A flask heater needs its upper housing: it covers a hot insulating bowl and leaves an opening for the flask. Heights are from the bench, radii from the axis.
- A bulb of up to 107 mm is lowered in; its widest point comes to rest at height 156.5.
- The soft seat's rim, radius 53.6 to 72, has its top at 156.5. It must be covered to within 0.5 mm of its inner edge.
- Lower housing: outside radius 100, rim at 79.5, M3 threads at height 75.5, at −60°, 60° and 180°.
- To be cleared inside: support disc, radius 94 at 85.6; bowl, radius 80 up to 152.5; live terminal block, corners at radius 87.6 from 108.5 to 126.5.
- Top no higher than 190. It is touched and wiped, sits beside a seat at about 300 °C, and carries protective earth.
- 6,000 a year.

Heat at the rim and the earth duty rule out plastic, so I draw the shell from 0.8 mm DC01 in one piece, without a seam to dress. Screws through painted holes are no safe earth, so an M4 x 8 stud for the earth lead is welded inside the cone at 165°, height 108. It goes on before the shell is painted and wears a cap during painting, so that its thread and flange stay bare. Its end stays over 4 mm from the bowl, and the terminal block lies 105° further round.

From the bottom up: the skirt has an inner radius of 100.4 mm, 0.4 mm clear of the lower housing, and laps it by 8 mm. Three 4 mm holes give the M3 screws 0.5 mm of play all round. A ledge leads in to a cone that narrows from radius 97.2 to 84.8 mm. The cone keeps about 2 mm from the terminal block's upper corners and, but for the stud, leaves an air gap of at least 5.8 mm round the bowl.

The flat top is at 165 mm. At the mouth the sheet turns down 8.5 mm and then inward, to a 108 mm hole. That passes the largest bulb with 0.5 mm each side, and the turned-in foot covers the seat's rim to within 0.4 mm of its edge. The mouth is reverse-drawn with a flat floor, and the hole is punched out of that floor last, so its edge is round and needs no undercut in the tool.

The part in CadQuery (millimetres):

```python
"""Shell."""

from math import tan
import cadquery as cq

SHEET = 0.8
HEIGHT = 165
THIRDS = (-60, 60, 180)
PAN_R = 100
SKIRT_R, SKIRT_Z, LEDGE_Z = PAN_R + 0.4 + SHEET, 71.5, 80.5
CONE_R, CONE_Z, TOP_R = 97.2, 82.5, 84.8
MOUTH_R, LIP_R, LIP_Z, HOLE_R = 56, 55.8, 156.5, 54  # the lip's foot turns in and bears on the soft seat's rim
JOINT_Z, JOINT_HOLE = 75.5, 4
STUD_A, STUD_Z, STUD_D, STUD_L = 165, 108, 4, 8  # M4 earth stud, welded on before painting and capped against paint
STUD_FLANGE_D, STUD_FLANGE_H = 5.5, 1


SHELL_LINE = [(HOLE_R, LIP_Z + SHEET), (LIP_R, LIP_Z + SHEET), (MOUTH_R, HEIGHT), (TOP_R, HEIGHT), (CONE_R, CONE_Z), (SKIRT_R, LEDGE_Z), (SKIRT_R, SKIRT_Z)]
SHELL_RADII = [1.6, 2.5, 3, 2, 2.5]


def drawn_wall(line, radii):
    """Sheet drawn round the axis; the line is the section of its upper face."""
    upper = [cq.Vector(x, z, 0) for x, z in line]
    upper_radii = [0, *radii, 0]

    # the lower face lies one sheet to the right of the line
    normals = [(b - a).normalized().cross(cq.Vector(0, 0, 1)) for a, b in zip(upper, upper[1:])]
    normals = [normals[0], *normals, normals[-1]]
    lower, lower_radii = [], []
    for p, r, m, n in zip(upper, upper_radii, normals, normals[1:]):
        lower.append(p + (m + n) * (SHEET / (1 + m.dot(n))))
        if r:
            r += SHEET if m.cross(n).z > 0 else -SHEET
        lower_radii.append(r)

    corners = upper + lower[::-1]
    corner_radii = upper_radii + lower_radii[::-1]
    section = cq.Workplane("XZ").moveTo(*line[0])
    for i in range(1, len(corners)):
        p, r = corners[i], corner_radii[i]
        if r == 0:
            section = section.lineTo(p.x, p.y)
            continue
        back = (corners[i - 1] - p).normalized()
        ahead = (corners[(i + 1) % len(corners)] - p).normalized()
        setback = r / tan(back.getAngle(ahead) / 2)
        start, end = p + back * setback, p + ahead * setback
        section = section.lineTo(start.x, start.y).tangentArcPoint((end.x, end.y), relative=False)
    return section.close().revolve(360, (0, 0), (0, 1))


shell = drawn_wall(SHELL_LINE, SHELL_RADII)

joint_hole = (
    cq.Workplane("XZ", origin=(0, 0, JOINT_Z))
    .workplane(offset=SKIRT_R - 3)
    .circle(JOINT_HOLE / 2)
    .extrude(6)
)
for angle in THIRDS:
    shell = shell.cut(joint_hole.rotate((0, 0, 0), (0, 0, 1), angle))

# the earth stud stands square on the cone's inside; it starts in the middle of the sheet, so that the two fuse
slope = (TOP_R - CONE_R) / (HEIGHT - CONE_Z)
stud_seat = cq.Workplane(
    cq.Plane(origin=(0, -CONE_R - slope * (STUD_Z - CONE_Z), STUD_Z), xDir=(1, 0, 0), normal=(0, 1, slope))
).workplane(offset=SHEET / 2)
stud_flange = stud_seat.circle(STUD_FLANGE_D / 2).extrude(SHEET / 2 + STUD_FLANGE_H)
stud = stud_flange.union(stud_seat.circle(STUD_D / 2).extrude(SHEET / 2 + STUD_L))
shell = shell.union(stud.rotate((0, 0, 0), (0, 0, 1), STUD_A))

result = shell
```
